- Fixed reading mark for the tilt of a dividing head, which must be set to a quarter of a degree by eye.
- The moving scale has lines 1 degree apart on a round band of 102.5 mm radius about the tilt axis. They start at the band's end face, the datum here.
- The mark sits in a pocket in a clamp strap. The pocket's floor is flat, 99 mm from the tilt axis and 22.1 mm wide. It is open toward the band and closed 16.5 mm from the datum, with 3.5 mm corner radii there.
- An M4 thread lies on the pocket's centreline, 10.5 mm from the datum.
- The band turns past and must not rub.
- No load beyond handling; coolant and chips fall on it.
- Yearly need: 400.

A quarter of a degree on this band is only 102.5 x 0.00436 = 0.45 mm, hard to judge between plain lines. So the mark is a vernier. Its seven lines are 1 degree 50 minutes apart, 10 minutes short of two scale divisions. The line that meets a scale line gives the tilt to 10 minutes, over half a degree either way.

The plate is flat and the scale is round, so the lines are spaced by the sine of their angle: 3.28, 6.56 and 9.82 mm from the middle. The 22 mm width leaves 0.1 mm of play, which shifts the reading by about 3 minutes at most.

At 4 mm thick, the top stands 0.5 mm above the band. The 16 mm length leaves 0.5 mm to the moving face. The countersunk hole sits 2 mm back from the middle to clear the lines.

It is milled from C45, with V-lines 0.3 mm deep, and satin chromed against rust and glare.

The model, in OpenSCAD:

```openscad
// Tilt vernier. The origin is the middle of its underside, on the pocket's floor.
// +x points to the band, whose end face, the brief's datum, is at x = 8.5.

$fn = 96;
eps = 0.01;

TICK_DEPTH = 0.3;
TICK_ANGLE = 60;

POINTER = [16, 22, 4];
POINTER_CORNER = 4;
POINTER_HOLE = [-2, 0];
POINTER_HOLE_D = 4.5;
POINTER_COUNTERSINK = 9;
BAND_D = 205;
VERNIER_LINES = [for (k = [-3:3]) BAND_D / 2 * sin(k * 11 / 6)];  // reads to 10 minutes
LINE_L = 4.5;


// Plate with its two corners at -x rounded.
module plate() {
    linear_extrude(POINTER[2])
        hull() {
            for (side = [-1, 1])
                translate([-POINTER[0] / 2 + POINTER_CORNER, side * (POINTER[1] / 2 - POINTER_CORNER)])
                    circle(POINTER_CORNER);
            translate([0, -POINTER[1] / 2])
                square([POINTER[0] / 2, POINTER[1]]);
        }
}

// Through hole with a 90 degree countersink, its top face at z = 0.
module countersunk_hole(d, depth, countersink) {
    sink = (countersink - d) / 2;
    translate([0, 0, -depth - eps])
        cylinder(d = d, h = depth + 2 * eps);
    translate([0, 0, -sink])
        cylinder(r1 = d / 2, r2 = countersink / 2 + eps, h = sink + eps);
}

// V-line in the top face z = 0, from the edge at x = 0 towards -x.
module engrave(length) {
    half = 2 * TICK_DEPTH * tan(TICK_ANGLE / 2);
    translate([eps, 0, 0])
        rotate([0, -90, 0])
            linear_extrude(length + eps)
                polygon([[-TICK_DEPTH, 0], [TICK_DEPTH, -half], [TICK_DEPTH, half]]);
}

module pointer() {
    difference() {
        plate();
        translate([POINTER_HOLE[0], POINTER_HOLE[1], POINTER[2]])
            countersunk_hole(POINTER_HOLE_D, POINTER[2], POINTER_COUNTERSINK);
        for (y = VERNIER_LINES)
            translate([POINTER[0] / 2, y, POINTER[2]])
                engrave(LINE_L);
    }
}

pointer();
```
